The fork at the end of a robot's forearm carries the swinging wrist and the motors of the last two axes.

Datum: the forearm tube's end face and axis.

- Tube: 126 mm spigot, four M8 threads and a 6 mm dowel on a 108 circle.
- Bend axis: crosswise at 411. The wrist on it is 110 wide, with a 108 mm nose, and swings ±120 degrees.
- Two bearing carriers on that axis, with 80 mm spigots and 104 mm flanges seated 67 from the middle. Their M5 screws stand on a 93 circle: twelve on the first motor's side, six on the other.
- Motors lie crosswise at 136 (80 square, 121 long) and 216 (60 square, 118 long), on sliding plates seated at 67, one each side. Each drives a belt outside its plate. Their plugs must be reachable.
- An air elbow M14 at 228 and a G1/8 socket at 256, on top.
- A cover on each cheek, seated 78 from the middle, and a 2 mm plate seated at 276, between the motors and the fork, keep the dust out.
- A 6 mm gauge pin at 469.5 passes through the cheek on the second motor's side into the straight wrist, and sets its zero.
- The neck bears 370 N m of bending and 390 of twist.
- Light; dusty hall; 200 a year.

This is a hollow box that turns into a fork, with rooms open to several sides. Milling it from solid would waste most of the block, and 200 a year do not pay for a die. So it is sand cast in A356 round a core.

The gap between the cheeks is 114 mm. The 110 mm wrist keeps 2 mm each side and its 108 mm nose 3, so both inner faces stay as cast. Outside, each cheek has a belt chamber with a floor at 67, which leaves a 10 mm wall for the carriers' threads. An 11 mm rim round it takes a cover.

Each motor goes in through a window in that floor. A 56 x 70 mm hand hole opposite reaches the first motor's plugs, and an opening toward the fork reaches the other's.

Four M8 at about 15 kN hold 4 × 15,000 × 0.15 × 0.054 = 486 N m of twist by friction. Neck, floors and carrier bores are machined. The floors get 3 mm of stock, and the bores are cut from the solid wall.

The part in FreeCAD (millimetres):

```python
"""Wrist housing. X runs along the tube's axis toward the fork, with the tube's end face at x = 554; Y is up, and Z lies along the bend axis. J5 is the bend axis, J6 the last one."""

import math
import FreeCAD as App
import Part
from FreeCAD import Vector

UP = Vector(0, 0, 1)
DOWN = Vector(0, 0, -1)
BACK = Vector(0, 1, 0)
PITCH = {4: 0.7, 5: 0.8}
G18 = 9.728  # pipe thread G1/8
DRAFT = 1.5  # on castings
LEAD = 0.5  # lead-in chamfer
REAM_STOCK, REAM_PILOT = 0.2, 1.5  # the drill before a reamer is so much smaller, and goes so much deeper
GAUGE_D = 6  # at the bend axis's zero a gauge pin passes from the fork into the wrist
UNION_D = 14


def polar(r, degrees, z=0):
    return Vector(r * math.cos(math.radians(degrees)), r * math.sin(math.radians(degrees)), z)


def ring(r, count, z, start=0):
    return [polar(r, start + 360 * k / count, z) for k in range(count)]


def grid(xs, ys, z):
    return [Vector(x, y, z) for x in xs for y in ys]


def both(size):
    return (-size, size)


HERE = App.Placement()
ALONG = App.Placement(Vector(0, 0, 0), App.Rotation(Vector(1, 1, 1), 120))  # lays a round piece along a link
FOREARM = 965
J5_SQUARE, J6_SQUARE = 80, 60  # the motors' flanges
TUBE_END = 554
NECK_R = 63
NECK, NECK_WALL = TUBE_END - 4, 568
NECK_BORE, NECK_LOBE, BACK_FACE = 41, 32, (2, 8)  # the seats of the neck screws are cut from behind the wall: stock and width of that cut
NECK_LOBES = ring(63 - NECK_LOBE, 4, NECK_WALL, 45)
FORK_START = 578
FORK_R = 64
FORK_CORNER = 45
FORK_RIM = 11
FORK_IN = 57
FORK_FLOOR = 67
FORK_OUT = 78
COVER_T = 14
BULB_ROWS = ((NECK - 8, 67, 67, 2), (572, 73, 73, 2.1), (605, 77, 76, 2.6), (650, 76, 76, 3.2), (674, 58, 70, 3.2))
THROAT, THROAT_WALL, THROAT_WINDOW, FORK_ROOT, ROOM_HALF = 830, 8, 45, (843, 28), 56
COVER_SCREWS = [Vector(x, y, FORK_OUT) for x, edge in ((612, 7.5), (690, 6), (852, 6), (890, 6), (927, 6), (FOREARM, 6)) for y in both(FORK_R - edge)]
J5_MOTOR_X, J6_MOTOR_X, PLUG_ROOM = FOREARM - 275, FOREARM - 195, 14
J5_FLANGE = App.Placement(Vector(J5_MOTOR_X, 0, -FORK_FLOOR), App.Rotation(Vector(0, 1, 0), 180))  # J5's plugs face the hand hole, J6's the throat
J6_FLANGE = App.Placement(Vector(J6_MOTOR_X, 0, FORK_FLOOR), App.Rotation())
HAND_HOLE = (56, 70, 626)  # in the far cheek's floor: width, height and middle
J5_GAUGE_R = FORK_R - FORK_RIM / 2  # under the far cover, with the wrist straight
CARRIER_SPIGOT = 40
CARRIER_COUNTS = (12, 6)  # the near carrier takes the torque of J5


def turned(profile, place=HERE):
    """Revolves a profile of (radius, height) about the Z of a place."""
    points = [Vector(r, 0, z) for r, z in profile]
    solid = Part.Face(Part.makePolygon(points + points[:1])).revolve(Vector(0, 0, 0), UP, 360)
    return solid.transformed(place.toMatrix())


def rod(r, z0, z1, place=HERE, x=0, y=0):
    return Part.makeCylinder(r, z1 - z0, Vector(x, y, z0)).transformed(place.toMatrix())


def seat(r, mouth, floor, place=HERE):
    """A bore with a lead-in at its mouth."""
    inward = math.copysign(LEAD, floor - mouth)
    return turned([(0, mouth - inward), (r + 2 * LEAD, mouth - inward), (r, mouth + inward), (r, floor), (0, floor)], place)


def slab(w, h, z0, z1, r, x=0, place=HERE):
    box = Part.makeBox(w, h, z1 - z0, Vector(x - w / 2, -h / 2, z0))
    upright = [e for e in box.Edges if abs(e.Vertexes[0].Z - e.Vertexes[1].Z) > 1e-6]
    return box.makeFillet(r, upright).transformed(place.toMatrix())


def tap(size, depth):
    """A blind thread is drilled three pitches deeper, at its core size."""
    return [(size, depth), (round((size - PITCH[size]) * 20) / 20, depth + 3 * PITCH[size])]


def ream(size, depth):
    return [(size, depth), (size - REAM_STOCK, depth + REAM_PILOT)]


def drills(at, out, steps, place=HERE):
    """Tools for like holes: their mouths, the way out of them, and the (d, depth) of each step."""
    tools = []
    for p in at:
        parts = [Part.makeCylinder(d / 2, depth, p, out * -1) for d, depth in steps]
        tool = parts[0].fuse(parts[1]) if parts[1:] else parts[0]
        tools.append(tool.transformed(place.toMatrix()))
    return tools


def spline(points, first, last):
    """A cubic through points at parameters 0, 1, 2..., with the given derivatives at its ends."""
    n = len(points) - 1
    factors, slopes = [0.0], [first]
    for i in range(1, n):
        f = 1 / (4 - factors[-1])
        slopes.append(((points[i + 1] - points[i - 1]) * 3 - slopes[-1]) * f)
        factors.append(f)
    slopes.append(last)
    for i in range(n - 1, 0, -1):
        slopes[i] = slopes[i] - slopes[i + 1] * factors[i]
    poles = [points[0], points[0] + first * (1 / 3)]
    for i in range(1, n):
        poles.append(points[i] * 2 - points[i + 1] + (slopes[i] * 2 + slopes[i + 1]) * (1 / 3))
    poles += [points[n] - last * (1 / 3), points[n]]
    curve = Part.BSplineCurve()
    curve.buildFromPolesMultsKnots(poles, [4] + [1] * (n - 1) + [4], [float(k) for k in range(n + 1)], False, 3)
    return curve.toShape()


def section(x, half, height, power, slope):
    """The outline across X at x, half wide and height high to each side. power: 2 an ellipse, 3 full, 6 nearly square. Both halves lean in from the middle by slope, the draft."""
    edges = []
    for high in (height, -height):
        lean = min(slope * abs(high), 0.6 * half)
        turns = [k * math.pi / 400 for k in range(401)]
        rise = [abs(math.sin(t)) ** (2 / power) if 0 < k < 400 else 0 for k, t in enumerate(turns)]
        fine = [Vector(x, (half - lean * r) * math.copysign(abs(math.cos(t)) ** (2 / power), math.cos(t)), high * r) for t, r in zip(turns, rise)]
        run = [0.0]
        for a, b in zip(fine, fine[1:]):
            run.append(run[-1] + (b - a).Length)
        points = [fine[0]]
        for k in range(1, 12):
            s = run[-1] * k / 12
            i = max(j for j, length in enumerate(run) if length <= s)
            points.append(fine[i] + (fine[i + 1] - fine[i]) * ((s - run[i]) / (run[i + 1] - run[i])))
        points.append(fine[-1])
        first, last = [Vector(0, -lean, way * high).normalize() * (run[-1] / 12) for way in (1, -1)]
        edges.append(spline(points, first, last))
    return Part.Wire(edges)


def even(rows):
    """Rows at even steps, on curves that pass through the given ones and never overshoot them: a loft through uneven sections bulges."""
    steps = [math.hypot(b[0] - a[0], max(abs(b[1] - a[1]), abs(b[2] - a[2]))) for a, b in zip(rows, rows[1:])]
    rates = [[(v - u) / h for u, v in zip(a, b)] for a, b, h in zip(rows, rows[1:], steps)]
    slopes = [rates[0], *([2 * p * q / (p + q) if p * q > 0 else 0 for p, q in zip(a, b)] for a, b in zip(rates, rates[1:])), rates[-1]]
    out, count = [], min(max(round(sum(steps) / 15), 20), 40)
    for i in range(count):
        s, k = i * sum(steps) / (count - 1), 0
        while k < len(steps) - 1 and s > steps[k]:
            s, k = s - steps[k], k + 1
        t, h = s / steps[k], steps[k]
        out.append([(1 + 2 * t) * (1 - t) ** 2 * a + t * (1 - t) ** 2 * h * p + t * t * (3 - 2 * t) * b + t * t * (t - 1) * h * q for a, b, p, q in zip(rows[k], rows[k + 1], slopes[k], slopes[k + 1])])
    return out


def body(rows):
    """A smooth solid along X through rows (x, half width, half height, power)."""
    rows = even(rows)
    near = [(rows[max(k - 1, 0)], rows[min(k + 1, len(rows) - 1)]) for k in range(len(rows))]
    steep = [min(math.hypot(1, abs(b[1] - a[1]) / (b[0] - a[0])), 4) for a, b in near]
    wires = [section(*r, math.tan(math.radians(DRAFT)) * s) for r, s in zip(rows, steep)]
    return Part.makeLoft(wires, True, False, False, 8)


def cheek(inset=0, z=0):
    """The outline of the wrist housing's side, and of its cover."""
    r, start, corner = FORK_R - inset, FORK_START + inset, FORK_CORNER - inset
    x, y, c = start + corner, r - corner, corner * math.sqrt(0.5)
    return Part.Wire([
        Part.LineSegment(Vector(FOREARM, r, z), Vector(x, r, z)).toShape(),
        Part.Arc(Vector(x, r, z), Vector(x - c, y + c, z), Vector(start, y, z)).toShape(),
        Part.LineSegment(Vector(start, y, z), Vector(start, -y, z)).toShape(),
        Part.Arc(Vector(start, -y, z), Vector(x - c, -y - c, z), Vector(x, -r, z)).toShape(),
        Part.LineSegment(Vector(x, -r, z), Vector(FOREARM, -r, z)).toShape(),
        Part.Arc(Vector(FOREARM, -r, z), Vector(FOREARM + r, 0, z), Vector(FOREARM, r, z)).toShape(),
    ])


def wrist_housing_pattern():
    """The wrist housing as cast, without its core. The parting is the plane z = 0."""
    lean = FORK_OUT * math.tan(math.radians(DRAFT))
    lower, upper = [Part.makeLoft([cheek(-2), cheek(-2 + lean, z)], True, True) for z in both(FORK_OUT)]
    return lower.fuse(upper).fuse(body(BULB_ROWS))


def wrist_housing_core():
    """The motors' room, the throat and the gap between the cheeks."""
    (root, root_r), wall = FORK_ROOT, NECK_WALL + BACK_FACE[0]
    width = 2 * FORK_R + 60
    gap = Part.makeBox(260, width, 2 * FORK_IN, Vector(root, -width / 2, -FORK_IN))
    gap = gap.makeFillet(root_r, [e for e in gap.Edges if abs(e.CenterOfMass.x - root) < 1e-6 and abs(abs(e.CenterOfMass.z) - FORK_IN) < 1e-6])
    room = slab(2 * ROOM_HALF, 2 * FORK_IN, wall, THROAT - THROAT_WALL, 10, place=ALONG)
    room = room.common(turned([(0, wall), (64, wall), (65, 596), (80, 628), (80, THROAT), (0, THROAT)], ALONG))
    window = slab(2 * THROAT_WINDOW, 2 * THROAT_WINDOW, THROAT - THROAT_WALL, THROAT, 6, place=ALONG)
    throat = slab(2 * ROOM_HALF, 2 * FORK_IN, THROAT, root + root_r + 5, 4, place=ALONG)
    neck = rod(NECK_BORE, NECK - 45, wall, ALONG)
    return gap.multiFuse([throat, window, room, neck]).removeSplitter()


SIDES = (App.Placement(Vector(0, 0, 0), App.Rotation(Vector(1, 0, 0), 180)), HERE)  # the near cheek, with the J5 belt, and the far one
WRIST_MOTORS = ((J5_SQUARE, J5_FLANGE), (J6_SQUARE, J6_FLANGE))


def motor_window(square):
    """Width, height and middle of the window that a motor and its plugs go through."""
    return square + PLUG_ROOM + 4, square + 6, PLUG_ROOM / 2 - 2


def cheek_threads(k):
    square, flange = WRIST_MOTORS[k]
    half, wall = square / 2, FORK_FLOOR - FORK_IN
    bend_axis = App.Placement(Vector(FOREARM, 0, 0), App.Rotation()) * SIDES[k]
    return (
        drills(COVER_SCREWS, UP, tap(4, 9), SIDES[k])
        + drills(ring(46.5, CARRIER_COUNTS[k], FORK_FLOOR), UP, [(5, wall)], bend_axis)
        + drills(grid((-half - 13, half + PLUG_ROOM + 9), both(half - 8), 0), UP, tap(5, wall + 2), flange)
    )


fork = wrist_housing_pattern().cut(wrist_housing_core())
for k, side in enumerate(SIDES):
    square, flange = WRIST_MOTORS[k]
    w, h, middle = motor_window(square)
    chamber = Part.Face(cheek(FORK_RIM, FORK_FLOOR)).extrude(Vector(0, 0, COVER_T))
    fork = fork.cut(chamber.transformed(side.toMatrix()))
    fork = fork.cut(seat(CARRIER_SPIGOT, FORK_FLOOR, FORK_IN - 1, App.Placement(Vector(FOREARM, 0, 0), App.Rotation()) * side))
    fork = fork.cut(slab(w, h, FORK_IN - FORK_FLOOR - 1, 0, 9, middle, flange))
    fork = fork.cut(cheek_threads(k))
fork = fork.cut(rod(100, NECK - 10, NECK, ALONG))
fork = fork.cut(seat(NECK_R, NECK, TUBE_END, ALONG))
for p in NECK_LOBES:
    fork = fork.cut(rod(NECK_LOBE, NECK_WALL, NECK_WALL + BACK_FACE[1], ALONG, p.x, p.y))
fork = fork.cut(slab(*HAND_HOLE[:2], FORK_IN - 8, FORK_FLOOR, 9, HAND_HOLE[2]))

port_depth = FORK_R + 2 - ROOM_HALF
fork = fork.cut(
    drills(ring(54, 4, TUBE_END, 45), DOWN, [(9, NECK_WALL - TUBE_END)], ALONG)
    + drills([polar(54, 0, TUBE_END)], DOWN, ream(6, 8), ALONG)
    + drills(grid(both(50.5), both(38), THROAT), UP, [(4, THROAT_WALL)], ALONG)
    + drills([Vector(782, FORK_R + 2, 0)], BACK, [(UNION_D + 0.5, port_depth), (22, 2)])  # the head's air and its signals
    + drills([Vector(810, FORK_R + 2, 0)], BACK, [(G18, port_depth)])
    + drills([Vector(FOREARM + J5_GAUGE_R, 0, FORK_OUT)], UP, ream(GAUGE_D, FORK_OUT - FORK_IN + 1))
)

result = fork.removeSplitter()
Part.show(result)
```
